We need the moving part that frees a plug-in module from its cage when a handle is pulled 2 mm. x runs back from the nose face, y from the centre, z up from the heat-sink face.

Tracks in both sides, 6.2 high about z 4.25, have floors at y 8.7, which slope down to 7.95 between x 46.7 and 51.1. At the front the floors start at 8.0 at x 7.5 and rise to 8.7 between x 8.9 and 10.5; ahead of x 7.5 the sides stand back at y 7.2. At x 54.2 to 55.4 two teeth leave a gap of 3.6 in each track. Cage tongues rest before them and must be lifted past y 8.775. A second shoulder at x 64 reaches y 8.975; behind it the track is 2.8 high and 2.3 long.

The two sides may be joined only under the nose, between z −3.3 and −2.8, where side notches run from x 22 to 27. Between y ±4.4 this room runs from x 16.8 to 28.1. Two springs, 2 across at y ±3, z −1.85, fill x 19.3 to 27.6 and must return it. Behind each, a slot 1.6 wide runs on to x 28.05. A plastic handle is moulded onto the front ends, within x 0 to 7, and pulls with 50 N. 100,000 a year.

One stamping of 0.3 half-hard 304 strip does it: two arms on edge, joined by a bridge 3 wide under the nose. Its legs strike the notches' ends and so set the 2 mm stroke.

Each arm's outer face dips to y 8.35 before the teeth, where the tongue drops in, then ramps to a crest flush with the body at 9.175. Pressed through 0.1 of play, the crest still lifts the tongue to 9.075, which is 0.3 past the teeth. There the arm narrows to 3.4 to pass between them. A scoop and a hump at the tail do the same at the rear shoulder, with 0.1 to spare.

Two catches, bent up from the bridge, push the springs, and a plate covers them.

The front ends widen into paddles with six 1.6 holes each, through which the handle's plastic locks. Through three holes in line, 25 N gives 25/(4.75·0.3) = 18 MPa. The arm's 0.7 jog behind them is worked harder: up to 25·0.7/(6·0.3²/6) = 194 MPa in sideways bending and 25/(6·0.3) = 14 in tension. The handle pulls low on the paddles, up to 6.55 below the arm's middle, which adds up to 25·6.55/(0.3·6²/6) = 91 in edgewise bending. That makes 299 together, against some 760 at which half-hard 304 yields. All sharp bends have an inner radius of at least one thickness.

The part in CadQuery (millimetres):

```python
"""Latch slider."""

import math
import cadquery as cq

WIDTH = 18.35
HEIGHT = 8.5
LENGTH = 93.9
SIDE = WIDTH / 2
STOP_X = LENGTH - 10.1  # QSFP-DD stop face; the cage's tongues end 29.6 before it, at the teeth
SHOULDER_X = 64  # the shoulders behind the slider's scoops
TOOTH_X, TOOTH_L = STOP_X - 29.6, 1.2
NOSE_BOTTOM = -3.3
PLAY = 0.1
STRIP, STROKE, MID = 0.3, 2, HEIGHT / 2
ARM_H = 6
TAIL_H = 2.6
ARM_Y = 8.95
SCOOP_Y = 8.2
ROOT_Y = 8.25
HUMP_Y = SIDE - STRIP / 2
ARM_PATH = [(0.8, ROOT_Y), (8.6, ROOT_Y), (10.2, ARM_Y),
            *((TOOTH_X + dx, y) for dx, y in [(-5.6, ARM_Y), (-1.2, SCOOP_Y), (0.2, SCOOP_Y), (1.4, HUMP_Y)]),
            *((SHOULDER_X + dx, y) for dx, y in [(-7.2, HUMP_Y), (-2.6, SCOOP_Y), (0.15, SCOOP_Y), (0.9, HUMP_Y), (1.7, HUMP_Y), (2.05, 8.45)])]
ARM_RADII = [0.8, 0.8, 4, 4, 0.6, 0.6, 4, 8, STRIP, STRIP, STRIP]
WAIST_X, WAIST_H = (TOOTH_X - PLAY, TOOTH_X + TOOTH_L + STROKE + 2 * PLAY), 3.4  # the arm passes between the teeth
PADDLE_X, PADDLE_Z = 6.3, -2.3  # the steel reaches down to where the handle pulls
KEY_D, KEYS = 1.6, [(x, z) for x in (2.2, 4.9) for z in (-0.8, 2.5, 5.7)]  # holes that key the handle
BRIDGE_X, BRIDGE_Z = (24, 27), NOSE_BOTTOM + PLAY + STRIP / 2  # the bridge passes outside the module's housing
CATCH_X, CATCH_W, CATCH_Z, PLATE_X, PLATE_W = 27.6, 1.4, -0.9, 19, 8.4  # its catches, and its plate over the springs
SPRING_Y = 3


def strip(path, radii, thickness, plane):
    """The edge view of a bent strip, from its middle line and the inner radii."""
    points = [cq.Vector(*p) for p in path]
    runs = [(b - a).normalized() for a, b in zip(points, points[1:])]

    def side(offset):
        """One side of the strip: its first point, three points for each bend, its last point."""
        line = [points[0] + cq.Vector(-runs[0].y, runs[0].x) * offset]
        for corner, u, v, r in zip(points[1:], runs, runs[1:], radii):
            radius = r + thickness / 2
            half = u.getAngle(v) / 2
            inward = (v - u).normalized()
            centre = corner + inward * (radius / math.cos(half))
            setback = radius * math.tan(half)
            scale = 1 - math.copysign(offset, offset * u.cross(v).z) / radius
            bend = (corner - u * setback, centre - inward * radius, corner + v * setback)
            line += [centre + (p - centre) * scale for p in bend]
        line.append(points[-1] + cq.Vector(-runs[-1].y, runs[-1].x) * offset)
        return [(p.x, p.y) for p in line]

    left, right = side(thickness / 2), side(-thickness / 2)[::-1]
    edge = plane.moveTo(*left[0])
    for line in (left, right):
        if line is right:
            edge = edge.lineTo(*line[0])
        for start, middle, end in zip(line[1::3], line[2::3], line[3::3]):
            edge = edge.lineTo(*start).threePointArc(middle, end)
        edge = edge.lineTo(*line[-1])
    return edge.close()


def make_slider():
    arm = strip(ARM_PATH, ARM_RADII, STRIP, cq.Workplane("XY", origin=(0, 0, MID))).extrude(ARM_H / 2, both=True)
    paddle = cq.Workplane("XY", origin=(ARM_PATH[0][0], ROOT_Y, PADDLE_Z)).box(
        PADDLE_X - ARM_PATH[0][0], STRIP, MID - PADDLE_Z, centered=(False, True, False))

    outside = (0, SIDE + 0.5, 0)
    tail = (
        cq.Workplane("XZ", origin=outside)
        .center(SHOULDER_X - PLAY + 5 / 2, MID)
        .rarray(1, (ARM_H + TAIL_H) / 2, 1, 2)
        .rect(5, (ARM_H - TAIL_H) / 2)
        .extrude(2.5)
    )
    waist = (
        cq.Workplane("XZ", origin=outside)
        .center(sum(WAIST_X) / 2, MID)
        .rarray(1, ARM_H, 1, 2)
        .rect(WAIST_X[1] - WAIST_X[0], ARM_H - WAIST_H)
        .extrude(2.5)
        .edges("|Y")
        .fillet(STRIP / 2)
    )
    keys = cq.Workplane("XZ", origin=outside).pushPoints(KEYS).circle(KEY_D / 2).extrude(2.5)

    bridge = strip([(0, BRIDGE_Z), (ARM_Y, BRIDGE_Z), (ARM_Y, MID)], [STRIP], STRIP,
                   cq.Workplane("YZ", origin=(BRIDGE_X[0], 0, 0))).extrude(BRIDGE_X[1] - BRIDGE_X[0])
    plate = cq.Workplane("XY", origin=(PLATE_X, 0, BRIDGE_Z)).box(
        BRIDGE_X[0] - PLATE_X, PLATE_W, STRIP, centered=(False, True, True))
    x = CATCH_X + STRIP / 2
    catch = strip([(BRIDGE_X[1], BRIDGE_Z), (x, BRIDGE_Z), (x, CATCH_Z)], [STRIP], STRIP,
                  cq.Workplane("XZ", origin=(0, SPRING_Y, 0))).extrude(CATCH_W / 2, both=True)

    return (
        arm.union(paddle)
        .cut(tail)
        .cut(waist)
        .cut(keys)
        .union(bridge)
        .union(plate)
        .union(catch)
        .mirror("XZ", union=True)
        .clean()
    )


result = make_slider()
```
